Please design the end fitting that joins a spring balancer's pull rod to a pin in a robot's lower arm. The pin's axis is the datum.

A sealed spherical roller bearing, 40 × 80 × 28, sits on the pin, centred on the rod's line. The rod is 50 mm across. Its end face is 88 mm from the pin, and from it a stub 30 mm long carries an M24 thread. The arm has a gap for the fitting, 56 mm wide and rounded to a radius of 50.5 mm about the pin.

The rod always pulls, with 17 to 35 kN, and swings as the arm moves. The bearing takes up small errors of alignment. The fitting stands in the open in a dusty shop. We build 3,000 a year.

The gap allows a radius of 50.5, and the bearing takes 40 of it. An eye of radius 48 leaves 2.5 mm to the arm and about 8 mm of iron round the bearing. It is 44 mm wide, with 6 mm free at each side.

At 35 kN the two sides of the eye carry about 50 MPa, which suits ductile iron. Sand casting gives eye and neck in one piece, with 2° of draft from the middle plane.

The bearing's bore is 0.05 mm tight and ends at a lip with a 73 mm opening, so the bearing is pressed in from one side and stops in the centre. The neck is faced at 88 mm, where it seats against the rod's shoulder. Its M24 thread is 35 mm deep, longer than the stub, so the faces meet before the thread runs out.

The model, in CadQuery:

```python
"""Rod eye."""

import math
import cadquery as cq

STOCK = 3
LEAD_IN = 0.6
PRESS = 0.05
PITCH = {3: 0.5, 4: 0.7, 5: 0.8, 6: 1, 8: 1.25, 10: 1.5, 12: 1.75, 16: 2, 20: 2.5, 24: 3}
ROD_D = 50
ROD_THREAD = 24
EYE_R = 48
EYE_W = 44
EYE_NECK = 88
BEARING_OUTSIDE = 80
BEARING_WIDTH = 28
DRAFT = 2


def eye_outline(level, inset=0):
    """The rod comes in along -x; z is the pin."""
    r, y = EYE_R - inset, ROD_D / 2 - inset
    x = -math.sqrt(r**2 - y**2)
    end = -(EYE_NECK + STOCK)
    return (
        cq.Workplane("XY", origin=(0, 0, level))
        .moveTo(end, -y)
        .lineTo(x, -y)
        .threePointArc((r, 0), (x, y))
        .lineTo(end, y)
        .close()
    )


# The casting: the corners beside the neck are round above the parting line and sharp below it
upper = eye_outline(0).extrude(EYE_W / 2, taper=DRAFT)
inset = EYE_W / 2 * math.tan(math.radians(DRAFT))
lower = cq.Solid.makeLoft([eye_outline(-EYE_W / 2, inset).val(), eye_outline(0).val()])
eye = upper.union(cq.Workplane(obj=lower))

# The bearing's bore, with a lead-in
r = (BEARING_OUTSIDE - PRESS) / 2
floor, mouth = -BEARING_WIDTH / 2, EYE_W / 2
bearing_bore = (
    cq.Workplane("XZ")
    .polyline([(0, floor), (r, floor), (r, mouth - LEAD_IN), (r + LEAD_IN, mouth), (0, mouth)])
    .close()
    .revolve(360, (0, 0), (0, 1))
)
eye = eye.cut(bearing_bore)

# The bore through the shoulder
eye = eye.cut(cq.Workplane("XY", origin=(0, 0, -EYE_W / 2 - 1)).circle(73 / 2).extrude(13))

# The milled end of the neck
eye = eye.cut(cq.Workplane("YZ", origin=(-EYE_NECK, 0, 0)).circle(76 / 2).extrude(-(STOCK + 2)))

# The tapped hole for the rod
thread = 35
pitch = PITCH[ROD_THREAD]
core = (ROD_THREAD - pitch) / 2
deep = thread + 2 * pitch
point = core * math.tan(math.radians(20))
rod_hole = (
    cq.Workplane("XY", origin=(-EYE_NECK, 0, 0))
    .polyline([
        (0, 0),
        (0, ROD_THREAD / 2),
        (thread, ROD_THREAD / 2),
        (thread, core),
        (deep, core),
        (deep + point, 0),
    ])
    .close()
    .revolve(360, (0, 0), (1, 0))
)
eye = eye.cut(rod_hole)

result = eye
```
